We need the wall that shuts one end of a fan filter unit. Datum: centre of the housing's top face; x across, y towards this end, z up; mm.

- Housing: a sheet channel, 565.2 wide inside, top's underside at z −0.9. Its lower lips, at z −157, stand 527 apart. It ends at y 587.5, the limit.
- Inside, a handle angle (x ±75, down to z −80) and the fan floor's rim (z −111 to −87) both end at y 563.5. The handle can pull 300 N upward or outward.
- Below, a filter gasket presses up at 7 kPa, y 567 to 579, z −157.9. From x ±266.5 outward it bears on side seats, fixed under the housing's lips; the joints between them and this wall are filled flush with sealant.
- Outside, two filter clamps, 36 wide, hang from M4 screws at x ±180, y 578.5. They slide out endways; their straps begin at y 586.2.

It holds 400 Pa and is wiped with alcohol. Only its outside can be reached. Quantity: 4,000 a year.

Everything outside this wall has to fit between y 563.5 and 587.5, so the panel stands 24 mm back and all four flanges point outward. The rivets are then reached from outside, and the clamps hang in the recess without passing the housing's end.

It is folded from 0.91 mm 304, laser cut, which takes alcohol without a coating.

- The lower flange is the gasket's seat. It runs to y 584: 5 mm beyond the gasket and 2.2 mm short of the clamp straps. At 526.4 mm wide it passes between the housing's lips with 0.3 mm a side.
- Top and side flanges take 13 rivets into the housing. The corners are relieved for folding, and a bead of sealant behind the panel shuts them.
- Two open slots, 4.5 mm wide, let the clamp screws out.
- The handle angle's four 3.2 mm rivets carry 75 N each at 300 N upward: 75 / (3.2 x 0.91) = 26 MPa in bearing.

CAD program (build123d, mm):

```python
"""End panel. Its lower flange lies level with the side seats, and seats the gasket's end."""

from build123d import *

SHEET, BEND_R = 0.91, 1
HEAVY = 1.52
SETBACK = SHEET + BEND_R
RIVET_HOLE = 3.4
CLEAR = {3: 3.4, 4: 4.5, 5: 5.5, 6: 6.6}
LENGTH = 1175
BODY_W = 567
DEPTH = 157
INSIDE = BODY_W / 2 - SHEET  # what goes between the walls is bent to this size +0/-0.4
END_FLANGE = 24
LIP = 20
SEAM = 0.3
PANEL_Y, SEAT_END = LENGTH / 2 - END_FLANGE, 584  # the end panels stand back from the ends, flanges outward
END_RIVET_Y = LENGTH / 2 - 9
END_RIVETS_X, CLAMPS_X = (-270, -90, 0, 90, 270), (-180, 180)
END_RIVETS_Z = [-12 - 46 * k for k in range(4)]
DECK_HALF = INSIDE - SETBACK
RIM_RIVETS_X = [128 * k for k in range(-2, 3)]
RIM_RIVET_Z = -95
PLATE_RIVETS = [(x, z) for x in (-60, 60) for z in (-20, -70)]
CLAMP_PLAY = 1.5


def twice(places):
    """The places, and the same half a turn round the fan."""
    return [Rot(0, 0, turn) * place for turn in (0, 180) for place in places]


def on_side(y, z):
    return Pos(-BODY_W / 2, y, z) * Rot(0, -90, 0)


def on_panel(x, z):
    return Pos(x, PANEL_Y + SHEET, z) * Rot(-90, 0, 0)


plate_rivets = twice([on_panel(x, z) for x, z in PLATE_RIVETS])
panel_rivets = twice([on_panel(x, RIM_RIVET_Z) for x in RIM_RIVETS_X])
end_rivets = twice([Pos(x, END_RIVET_Y) for x in END_RIVETS_X] + [on_side(y, z) for y in (-END_RIVET_Y, END_RIVET_Y) for z in END_RIVETS_Z])
clamp_places = twice([Pos(x, 0) for x in CLAMPS_X])
clamp_screws = [place * Pos(0, END_RIVET_Y) for place in clamp_places]


def band(points, t, radius):
    """The section of a sheet whose middle follows the points."""
    with BuildSketch() as section:
        with BuildLine():
            FilletPolyline(*points, radius=radius)
        trace(line_width=t)
    return section.sketch


def folded(plane, points, length, t=SHEET, r=BEND_R):
    """A strip folded along the points, half its length to each side of the plane."""
    with BuildPart() as strip:
        with BuildSketch(plane):
            add(band(points, t, r + t / 2))
        extrude(amount=length / 2, both=True)
    return strip.part


def both_sides(*points):
    return [(-u, v) for u, v in reversed(points)] + list(points)


def pierce(places, d):
    """Holes through the sheets that lie at these places."""
    with Locations(*places):
        Cylinder(d / 2, 4 * HEAVY, mode=Mode.SUBTRACT)


def clamp_slots():
    with BuildPart() as slots:
        with BuildSketch(), Locations(*clamp_screws), Locations((0, END_FLANGE / 2 - CLAMP_PLAY)):
            SlotCenterToCenter(END_FLANGE, CLEAR[4], rotation=90)
        extrude(amount=-3 * SHEET)
    return slots.part


y, edge = PANEL_Y + SHEET / 2, LENGTH / 2
top, bottom, middle = -1.5 * SHEET, -DEPTH - SHEET / 2, -DEPTH / 2
with BuildPart() as panel:
    add(folded(Plane.YZ, [(edge, top), (y, top), (y, SETBACK - DEPTH)], 2 * DECK_HALF))
    add(folded(Plane.YZ, [(y, middle), (y, bottom), (SEAT_END, bottom)], BODY_W - 2 * (LIP + SEAM)))
    add(folded(Plane.XY.offset(middle - SHEET / 2), both_sides((INSIDE - SHEET / 2, y), (INSIDE - SHEET / 2, edge)), DEPTH - SHEET - 2 * SETBACK))
    pierce(end_rivets + panel_rivets + plate_rivets, RIVET_HOLE)
    add(clamp_slots(), mode=Mode.SUBTRACT)

result = panel.part
```
